- Job: carry the circuit of a palm-sized quadcopter and act as its frame, holding four motors in place.
- Datum: centre of the underside, +y toward the tail.
- Motors: upright cans of 6.0 mm, passing through on the diagonals, 23 mm from the centre. Their lift goes into the shell above.
- Guards: they clasp each arm's tip on a radius of 5.05 mm about the motor's axis, and push it inward with up to 2.4 N.
- Shell above: four spigots of 2.4 mm on the diagonals at 15.7 mm, reaching 0.7 mm in. Both shells will follow this part's outline.
- Tail: socket and switch, with solder tabs out to 11.0 mm from the centre; the tail wall's outer face is at y = 11. The switch has two 0.75 mm pegs at x = ±1.5, y = 8.95.
- Antenna: 0.5 mm wire at (5.7, −0.9).
- Leads, soldered in from below: two of 0.4 mm from each motor, 4.4 mm inboard of its axis and 0.95 mm to either side; two of 0.8 mm from the cell, at (9.7, 0) and (−8.7, 0). Both sizes are over the insulation.
- The arms lie in the rotors' downwash.
- 200,000 a year, dry indoor use.

The part has to be circuit and structure at once, so it is FR4 laminate, etched and then routed to shape.

- **Thickness:** 0.8 mm, so the 0.7 mm spigots stay just inside the far face.
- **Middle:** a disc of 11.7 mm radius, which leaves 0.7 mm beyond the outermost solder tabs. It is cut flat at y = 11 for the tail.
- **Arms:** narrow for the downwash, 7.4 mm wide near the disc and 6.2 mm near the motor. Beside the 2.6 mm spigot hole about 2 mm remains on each side. A bump of 2.4 N presses on that section with 2.4 / (2 × 2 × 0.8) = 0.8 MPa.
- **Tips:** 4.9 mm radius, 0.15 mm clear of the guard. The 6.1 mm motor hole leaves a ring 1.85 mm wide.
- **Small holes:** 0.9 mm for the pegs and 0.7 mm for the antenna, both slip fits.
- **Lead holes:** two of 0.5 mm at each motor and two of 0.8 mm for the cell's stripped ends, at the places in the brief. Without them none of the ten leads has a hole to be soldered into.
- **Inner corners:** 3 mm radius where arm meets tip, 1 mm at the disc.

The part in OpenSCAD (millimetres):

```openscad
// Main board.

$fn = 96;

ARM = 23;  // from the middle to each shaft
ARM_ANGLES = [45, 135, 225, 315];  // rear left, rear right, front right, front left
BOARD_T = 0.8;
DOME_R = 11.7;
POD_R = 4.9;
TAIL_Y = 11;
ROOT_AT = 11;  // where the arm's two widths are taken
WAIST_AT = 17.5;
ROOT_HALF = 3.7;
WAIST_HALF = 3.1;
ARM_START = 6;
NECK_R = 3;
BLEND_R = 1;
RING_D = 6.1;  // slip fits for the 6 mm cans and the upper shell's spigots
SPIGOT_HOLE = 2.6;
SCREW_AT = 15.7;
SWITCH_Y = 8.95;
PEG_PITCH = 3;
PEG_HOLE = 0.9;
ANTENNA_AT = [5.7, -0.9];
ANTENNA_HOLE = 0.7;
MOTOR_PAD = [-4.4, 0.95];  // from the motor's axis
MOTOR_PAD_HOLE = 0.5;
CELL_PADS = [[9.7, 0], [-8.7, 0]];  // red and black, beside the cell, one on each side
CELL_PAD_HOLE = 0.8;

// Rounds the inner corners and leaves the outer ones sharp.
module fillet_inner(r) {
    offset(r = -r) offset(delta = r) children();
}

// An arm along x: a tapered bar that flows into the round pod.
module arm_outline() {
    taper = (WAIST_HALF - ROOT_HALF) / (WAIST_AT - ROOT_AT);
    start = ROOT_HALF + taper * (ARM_START - ROOT_AT);
    end = ROOT_HALF + taper * (ARM - ROOT_AT);
    fillet_inner(NECK_R) {
        polygon([[ARM_START, -start], [ARM, -end], [ARM, end], [ARM_START, start]]);
        translate([ARM, 0]) circle(POD_R);
    }
}

module outline() {
    fillet_inner(BLEND_R) {
        difference() {
            circle(DOME_R);
            translate([-DOME_R, TAIL_Y]) square([2 * DOME_R, DOME_R]);
        }
        for (angle = ARM_ANGLES) rotate(angle) arm_outline();
    }
}

module arm_holes() {
    translate([ARM, 0]) circle(d = RING_D);
    translate([SCREW_AT, 0]) circle(d = SPIGOT_HOLE);
    for (side = [-1, 1])  // the motors' leads
        translate([ARM + MOTOR_PAD[0], side * MOTOR_PAD[1]]) circle(d = MOTOR_PAD_HOLE);
}

linear_extrude(BOARD_T)
    difference() {
        outline();
        for (angle = ARM_ANGLES) rotate(angle) arm_holes();
        translate(ANTENNA_AT) circle(d = ANTENNA_HOLE);
        for (side = [-1, 1])
            translate([side * PEG_PITCH / 2, SWITCH_Y]) circle(d = PEG_HOLE);
        for (pad = CELL_PADS)  // the cell's leads
            translate(pad) circle(d = CELL_PAD_HOLE);
    }
```
